In a tracked robot, two hydraulic track motors lie back to back on one axis, and each reaches 153 mm inward from its mounting face. That face bears on the inner side of a 10 mm motor plate, which is carried by a 10 mm beam plate whose outer face also lies 153 mm from the robot's centreline; the beam plate starts 70 mm ahead of the motor's axis, and the motor plate ends 108 mm ahead of it. Two M10 threads for the chassis bolts go through the beam plate 118 mm ahead of the axis, 16 mm above and below it. This part joins the two plates so that the motors keep at least 8 mm apart, and passes on the motor's 400 N m; 100 are needed a year.

If the motor plate lay straight on the beam, both motors would end at the centreline and touch. Moving each out by 5 mm leaves 10 mm between them, so the part is a 5 mm plate of S355, cut on the laser.

Its outline follows the overlap of its neighbours, from 74 to 114 mm ahead of the motor's axis and up to 106 mm high. It stays at least 4 mm inside the beam plate's edge and stands 6 mm out beyond the motor plate's front. Both steps give a fillet weld somewhere to lie. A straight front edge would cover 1 mm of both M10 threads, and a weld along it would run into them. So this edge has two notches of 8 mm radius about the threads' centres, which leave 2 mm of the step beyond the motor plate. Both welds at the front, this part's and the motor plate's, stop 5 mm short of the notches and leave out the 18 mm between them; that keeps a 5 mm bead more than 6 mm off the threads. Both lower corners are cut off, the rear one roughly along the slope of the beam plate.

Plain sheet thickness sets the distance, so nothing is machined here; the motor's seat is bored after welding.

The part in build123d (millimetres):

```python
"""Motor packer."""

from build123d import *

PACKER_T = 5
INNER_START = 70
BEAM_HIGH = 56
BEAM_BOLTS = [(118, -16), (118, 16)]  # M10 threads in the beam plate
NOTCH_R = 8


def outline(points):
    """A closed outline; a third number rounds that corner."""
    with BuildSketch() as sketch:
        area = sum(p[0] * q[1] - q[0] * p[1] for p, q in zip(points, [*points[1:], points[0]]))
        Polygon(*[p[:2] for p in (points if area > 0 else points[::-1])], align=None)
        for x, y, *radius in points:
            if radius:
                fillet(sketch.vertices().sort_by_distance((x, y, 0))[0], radius[0])
    return sketch.sketch


with BuildPart() as packer:  # between beam and motor plate, so that the two motors clear each other
    with BuildSketch():
        add(outline([(INNER_START + 4, -36, 4), (94, -56, 6), (114, -44, 8), (114, BEAM_HIGH - 4, 4), (INNER_START + 4, BEAM_HIGH - 4, 4)]))
        with Locations(*BEAM_BOLTS):
            Circle(NOTCH_R, mode=Mode.SUBTRACT)  # keeps edge and welds off the threads
    extrude(amount=PACKER_T)

result = packer.part
```
